Please design the cover that closes the underside of a drone's cast frame, carries its payload and stiffens it in twist. Datum: centre of the deck, x right, y forward, z up.

- Frame rim at z = -34. Right half of its outline: (30, -125), (56, -97), (56, 58), (66, 70), (66, 98), (32, 131). A 1 mm foam gasket there works at 0.7 mm. The arm sockets' pockets, open below, break the rim at its four slanted corners. On the right their corners are (50.5, 103.1), (59.1, 107.7), (44.9, 134.4), (36.3, 129.8) and (50.0, -95.9), (58.2, -101.3), (41.7, -126.6), (33.5, -121.3). The walls between them and the bay are at least 2.4 mm thick, and the gasket covers those too. Beside the front sockets the bay reaches past the outline, to (±62.2, 106.7), and just up to it at (±33.5, 129.5).
- M2.5 threads in the frame at (±51.5, -76), (±51.5, 32), (±14, -120.5), (±27, 126.5). Twist puts up to an estimated 200 N of shear on each.
- Payload rail and nose bracket bear on the outside at z = -41. They need M3 threads at (±20, -66), (±20, -30), (±22, 74), and carry 18 N and 9 N.
- Sensor bar, seated at z = -33: 11 mm barrels with O-rings at (±27, 96), 10 mm windows at (±6.2, 96), screws at (±16.5, 96).
- 14 mm beacon at (0, -86); 8 mm cable grommet at (0, 116).

IP45, -10 to 50 °C. We need 10,000 a year.

The cover must be stiff in its own plane, tight against rain and full of openings. Moulding forms all of that in one shot, and 30% glass in PA6 gives the stiffness.

It is a shallow tray with 1.8 mm walls and a chamfered edge. Nylon creeps under a screw head, and a loose joint would no longer carry 200 N in shear. Each of the eight bosses therefore has a bore for a 4 mm steel limiter, on which its screw tightens. Collars round the bores stop the cover at the gasket's 0.7 mm.

The rim alone is not tight at the four slanted corners. It crosses the arm sockets' open pockets there, so 21 mm of its gasket at each front corner and 25 mm at each rear one has nothing to be squeezed against. A 1.5 mm rib, up to z = -34.7, therefore runs under the walls that part each pocket from the bay, and joins the rim at both ends.

Beside each front socket the bay also reaches past the rim, which leaves a 12 mm² hole straight into it, and near (±33.5, 129.5) the rim finds no metal. No rib closes the bay's own corners: the frame's designer is asked to cast it solid at both places beside each front socket, to 2.4 mm inside the cover's outline. Until that is done, the cover misses IP45 there.

The six M3 points are 8 mm bosses with 4 mm holes for brass inserts. Cross ribs run through their three rows, and a fourth stiffens the long bay at y = 20.

A square edge would shave the lens O-rings. Each 11.2 mm bore therefore opens inside through an 18° lead-in, in a collar 13.6 mm across. All openings lie along the draw, so the mould needs no slides.

The model, in build123d:

```python
"""Belly cover."""

import math
from build123d import *

SIDES = (1, -1)
CUT = Mode.SUBTRACT
DRAFT, DIE_DRAFT, FINE_DRAFT = (math.tan(math.radians(a)) for a in (1, 1.5, 0.6))
WALL = 1.8  # of the mouldings
GASKET_GAP = 0.7
PILOT = {2.2: 1.7, 2.9: 2.3}  # cored holes for thread-forming screws


def both(*spots):
    """Each spot and its mirror image across the middle."""
    return [(s * p[0], *p[1:]) for p in spots for s in SIDES]


def whole(half):
    """A symmetric outline from its right half."""
    return [*half, *((-p[0], *p[1:]) for p in half[::-1] if p[0])]


def oblong(u0, u1, v0, v1):
    return [(u0, v0), (u1, v0), (u1, v1), (u0, v1)]


FRAME_H = 34
FRAME_X = 56
FRAME_WIDEST = 66
FRAME_REAR = -125
FRAME_FRONT = 131
BELLY_PLAN = whole([(30, FRAME_REAR), (FRAME_X, -97), (FRAME_X, 58), (FRAME_WIDEST, 70), (FRAME_WIDEST, 98), (32, FRAME_FRONT)])
BELLY_Z = -41
BELLY_SCREWS = both((51.5, -76), (51.5, 32), (14, -120.5), (27, 126.5))
BELLY_SEAT = -36
BELLY_LIMITER_D = 4
# the arm sockets' pockets in the frame, open below
POCKETS = [[(s * x, y) for x, y in pocket] for s in SIDES for pocket in (
    [(50.5, 103.1), (59.1, 107.7), (44.9, 134.4), (36.3, 129.8)], [(50, -95.9), (58.2, -101.3), (41.7, -126.6), (33.5, -121.3)])]
ACCESSORY_POINTS = both((20, -66), (20, -30))  # M3
DOWN_BAR_Y, DOWN_BEACON_Y, GIMBAL_GROMMET = 96, -86, (0, 116)
CAMERA_D = 11
RANGER_D = 10
WINDOW_BORE = RANGER_D + 0.2
LENS_PLAY = 0.2
LENS_LAND, LENS_LEAD, LENS_CONE, LENS_COLLAR_D = 2.2, 1.5, math.tan(math.radians(18)), 13.6
RANGER_X = 6.2
SHORT_EYE_X = 27
SHORT_SCREW_X = 16.5
SHORT_REACH = 8
BEACON_D = 14
MOUNT = Pos(0, 130, 226)
DAMPERS = [(65, 59, -16), (55, -56, -15)]
BRIDGE_SCREWS = both((22, DAMPERS[1][1]))


def across(axis, level):
    return {"x": Plane.YZ.offset(level), "y": Plane.XZ.offset(-level), "z": Plane.XY.offset(level)}[axis]


def outline(points, inset=0.0, r=0.0):
    """A sketch outline moved in by inset, with corners of radius r or of a point's third number."""
    corners = [Vector(p[0], p[1]) for p in points]
    hand = math.copysign(1, sum(a.cross(b).Z for a, b in zip(corners, corners[1:] + corners[:1])))
    arcs = []
    for k, (p, corner) in enumerate(zip(points, corners)):
        u, v = (corner - corners[k - 1]).normalized(), (corners[(k + 1) % len(corners)] - corner).normalized()
        turn = hand * math.atan2(u.cross(v).Z, u.dot(v))
        corner = corner + Vector(0, 0, hand).cross(u + v) * (inset / (1 + u.dot(v)))
        radius = p[2] if len(p) > 2 else r
        radius = radius and max(radius - math.copysign(1, turn) * inset, 0.5)
        run = radius * abs(math.tan(turn / 2))
        arcs.append((corner - u * run, corner + (v - u).normalized() * (radius / math.cos(turn / 2) - radius), corner + v * run) if radius else (corner,))
    edges = []
    for arc, following in zip(arcs, arcs[1:] + arcs[:1]):
        edges += [Edge.make_three_point_arc(*arc)] if len(arc) > 1 else []
        edges.append(Edge.make_line(arc[-1], following[0]))
    return Wire(edges)


def lofted(sections, r=0.0, axis="z", mode=Mode.ADD):
    """A ruled loft through sections (level, outline, inset)."""
    add(Solid.make_loft([across(axis, level) * outline(points, inset, r) for level, points, inset in sections], ruled=True), mode=mode)


def stepped(points, levels, r=0.0, axis="z", mode=Mode.ADD):
    """One outline through levels (level, inset): draft and chamfers."""
    lofted([(level, points, inset) for level, inset in levels], r, axis, mode)


def pad(points, start, end, draft=0.0, r=0.0, axis="z", mode=Mode.ADD):
    """An extrusion that narrows by its draft from start to end."""
    stepped(points, [(start, 0), (end, draft * abs(end - start))], r, axis, mode)


def revolved(profile):
    return Solid.revolve(Plane.XZ * Face(outline(profile)), 360, Axis.Z)


def turned(profile, spots=((0, 0),), axis="z", mode=Mode.ADD):
    """A revolved profile (radius, level) at each spot."""
    lay = {"x": Rot(Y=90), "y": Rot(X=-90), "z": Rot()}[axis]
    solid = revolved(profile)
    add([Pos(across(axis, 0).from_local_coords(tuple(spot))) * lay * solid for spot in spots], mode=mode)


def pegs(spots, d, start, end, draft=0.0, axis="z", mode=Mode.ADD):
    """Bosses or holes, d across at start, that narrow by their draft."""
    turned([(0, start), (d / 2, start), (d / 2 - draft * abs(end - start), end), (0, end)], spots, axis, mode)


def square(width):
    return oblong(-width / 2, width / 2, -width / 2, width / 2)


def short_bar_seat(y, skin, out):
    """Openings and screw bosses for a sensor bar that looks up (out = 1) or down (out = -1)."""
    eyes, bore, collar = both((SHORT_EYE_X, y)), (CAMERA_D + LENS_PLAY) / 2, LENS_COLLAR_D / 2
    land, mouth = skin - out * LENS_LAND, skin - out * (LENS_LAND + LENS_LEAD)
    pegs(both((SHORT_SCREW_X, y)), 5, skin - out, skin - out * SHORT_REACH, DRAFT)
    pegs(both((SHORT_SCREW_X, y)), PILOT[2.2], skin - out * 1.5, skin - out * SHORT_REACH, mode=CUT)
    pegs(eyes, LENS_COLLAR_D, mouth, skin - out, -DRAFT)
    turned([(0, skin + 2 * out), (bore, skin + 2 * out), (bore, land, 1), (bore + LENS_LEAD * LENS_CONE, mouth, 0.5),
            (collar, mouth), (collar, mouth - out), (0, mouth - out)], eyes, mode=CUT)
    pegs(both((RANGER_X, y)), WINDOW_BORE, skin + 2 * out, skin - out * 3, mode=CUT)


BELLY_INSERTS = ACCESSORY_POINTS + [(x, y + MOUNT.position.Y) for x, y in BRIDGE_SCREWS]


def belly_shell(wall=0.0, mode=Mode.ADD):
    stepped(BELLY_PLAN, [(-FRAME_H, wall), (BELLY_SEAT + 0.5 + wall / 2, wall + 0.05), (BELLY_Z + wall, 6 + wall / 2)], 8, mode=mode)


hole = BELLY_LIMITER_D / 2 - 0.02
with BuildPart() as belly:
    belly_shell()
    with BuildPart(mode=CUT):
        belly_shell(WALL)
        pegs(BELLY_SCREWS, 8, 1 - FRAME_H, BELLY_Z, -DRAFT, mode=CUT)
        for y in (*(y for _, y in BELLY_INSERTS[::2]), 20):
            pad(oblong(-70, 70, y - 0.6, y + 0.6), BELLY_Z + 5, BELLY_Z, -DRAFT, mode=CUT)
        with BuildPart(mode=CUT):  # ribs that press the gasket on the walls between pockets and bay
            for pocket in POCKETS:
                stepped(pocket, [(1 - FRAME_H, -1.9), (BELLY_Z, -1.9 - 8 * DRAFT)])
                stepped(pocket, [(1 - FRAME_H, -0.5), (BELLY_Z, 8 * DRAFT - 0.5)], mode=CUT)
    pad(square(300), -FRAME_H - GASKET_GAP, 1 - FRAME_H, mode=CUT)
    pegs(BELLY_SCREWS, 5, -FRAME_H - GASKET_GAP, -FRAME_H, DRAFT)  # collars set the gasket's squeeze
    pegs(BELLY_INSERTS, 8, BELLY_Z + 8.3, BELLY_Z + 1, -DRAFT)
    turned([(0, -FRAME_H), (hole, -FRAME_H), (hole, BELLY_SEAT), (2.6, BELLY_SEAT), (2.7, BELLY_Z), (0, BELLY_Z)], BELLY_SCREWS, mode=CUT)
    pegs(BELLY_INSERTS, 4, BELLY_Z, BELLY_Z + 7, mode=CUT)
    short_bar_seat(DOWN_BAR_Y, BELLY_Z, -1)
    pegs([(0, DOWN_BEACON_Y)], BEACON_D + 0.2, BELLY_Z, BELLY_Z + 3, mode=CUT)
    pegs([GIMBAL_GROMMET], 8, BELLY_Z, BELLY_Z + 3, mode=CUT)

result = belly.part
```
